- Purpose: tie together the two plates that carry an instrument housing on the front of a rail trolley, and guide two clamps that grip the trolley's sides.
- x counts from the centre line. The plates, 8 mm thick, lie against its front from x 235 to 280 on each side.
- Clamps: sliding sleeves, 32 mm square inside, from x 322 to 395, where a 5 mm jaw plate closes the outer end. An M8 bolt in each presses on the bar's top at x 374.
- Inward stop for each sleeve: an M5 screw on top at x 300.
- Outward stop for the left sleeve: an M6 screw in front at x 382, in the sleeve's notch.
- The trolley is 810 mm wide over its bumpers; stay within that.
- The housing weighs about 15 kg, centred 143 mm in front. Allow five times that for jolts.
- 100 a year, in damp air.

The sleeves decide the section: a 30 x 30 hollow section slides in their 32 mm opening and cannot turn. The wall is 3 mm, S235, sawn, drilled and painted.

- Length is 780 mm, so the sleeves are carried almost to their outer ends and the bar stays 15 mm inside the bumpers on each side.
- Jolts try to twist it: 15 x 9.81 x 5 x 0.143 = 105 N m, and 105,000 / (2 x 27² x 3) = 24 MPa in shear.
- Two 7 mm holes in the top at x ±300 take M5 rivet nuts for the inward stops. As drawn, these screws never act: a sleeve moving inward brings its jaw plate against the bar's end after 395 - 390 = 5 mm, and would reach the screw's 8.5 mm head only after 322 - 304.25 = 17.75 mm. The bar's ends do the stopping, so the screws can stay where they are.
- The outward stop is a single M6 thread, tapped straight into the front wall at x -382. It has three turns, enough for a screw that only blocks a sliding sleeve.

The plates are welded to its flat front.

CAD program (CadQuery, mm):

```python
"""Mount bar."""

import cadquery as cq

RIVET_NUT = (7, 12)
MOUNT_BAR = (30, 30, 3)
MOUNT_BAR_L = 780
STOP_BOLT_X = 300
WINDOW_SCREW_X = -382


def box_radius(wall):
    return 1.6 * wall


def box_section(width, height, wall, length):
    """EN 10219 hollow section."""
    outer = cq.Workplane("XY").box(length, width, height).edges("|X").fillet(box_radius(wall))
    inner = (
        cq.Workplane("XY")
        .box(length, width - 2 * wall, height - 2 * wall)
        .edges("|X")
        .fillet(box_radius(wall) - wall)
    )
    return outer.cut(inner)


def make_mount_bar():
    bolt_holes = (
        cq.Workplane("XY")
        .pushPoints([(-STOP_BOLT_X, 0), (STOP_BOLT_X, 0)])
        .circle(RIVET_NUT[0] / 2)
        .extrude(MOUNT_BAR[1])
    )
    screw_hole = cq.Workplane("XZ").center(WINDOW_SCREW_X, 0).circle(6 / 2).extrude(MOUNT_BAR[0])
    return box_section(*MOUNT_BAR, MOUNT_BAR_L).cut(bolt_holes).cut(screw_hole)


result = make_mount_bar()
```
